In a cryopump's relief valve, a spring pulls the poppet shut by its stem. This part passes the spring's force to the stem and stops the poppet after its full lift.

- Stem: 5 mm across. A clip on it, 0.7 mm thick, holds this part from behind; the clip's bearing face is 12 mm from the valve's web when shut.
- Spring: 9.5 mm outside, 0.9 mm wire, 16 mm free. It presses on the web with 12 N when 10.5 mm long.
- Lift: 2.5 mm, then a firm stop against the web.
- Web: 5.1 mm hole for the stem, and six 3.5 mm vents on a 14.5 mm circle, to be left uncovered.
- Poppet's O-ring: 27.7 mm mean diameter.
- Room: a bore of 18.5 mm.
- Damp process gas, up to 70 °C. One per pump, 600 pumps a year.

A flange takes the spring and a sleeve inside the coils makes the stop, so one turned piece does both jobs. It is 304, because damp gas passes over it.

The flange is 10 mm across, enough to cover the 9.5 mm spring, and stays inside the 11 mm circle where the vents begin. It is 1.5 mm thick, which leaves the spring its 10.5 mm between flange and web.

The sleeve is 8 mm long, so it meets the web after 10.5 - 8 = 2.5 mm. By then the spring presses with 12 / 5.5 x 8 = 17.5 N. More lift would gain nothing: the gap under the poppet is already about 3.14 x 27.7 x 2.5 = 218 mm², against 58 mm² through the vents.

At 7.2 mm outside, the sleeve has 0.25 mm all round inside the spring and keeps it central. The bore is 5.1 mm, a sliding fit on the stem.

CAD program (build123d, mm):

```python
"""Spring seat. Its sleeve guides the relief spring and limits the lift"""

from build123d import *

SLIP = 0.1
RELIEF_LIFT = 2.5
SEAT_T = 1.5
SPRING_D = 9.5
SPRING_L = 10.5
STEM_D = 5


def turned(*steps, z=0, mode=Mode.ADD):
    """Round steps along +z, each (diameter, length) or a cone (diameter, end diameter, length)."""
    points = [(0, z)]
    for *diameters, length in steps:
        points += [(diameters[0] / 2, z), (diameters[-1] / 2, z + length)]
        z += length
    with BuildSketch(Plane.XZ) as half:
        Polygon(*dict.fromkeys(points), (0, z), align=None)
    revolve(half.sketch, Axis.Z, mode=mode)


with BuildPart() as p:
    turned((SPRING_D + 0.5, SEAT_T), (7.2, SPRING_L - RELIEF_LIFT))
    Hole((STEM_D + SLIP) / 2)

result = p.part
```
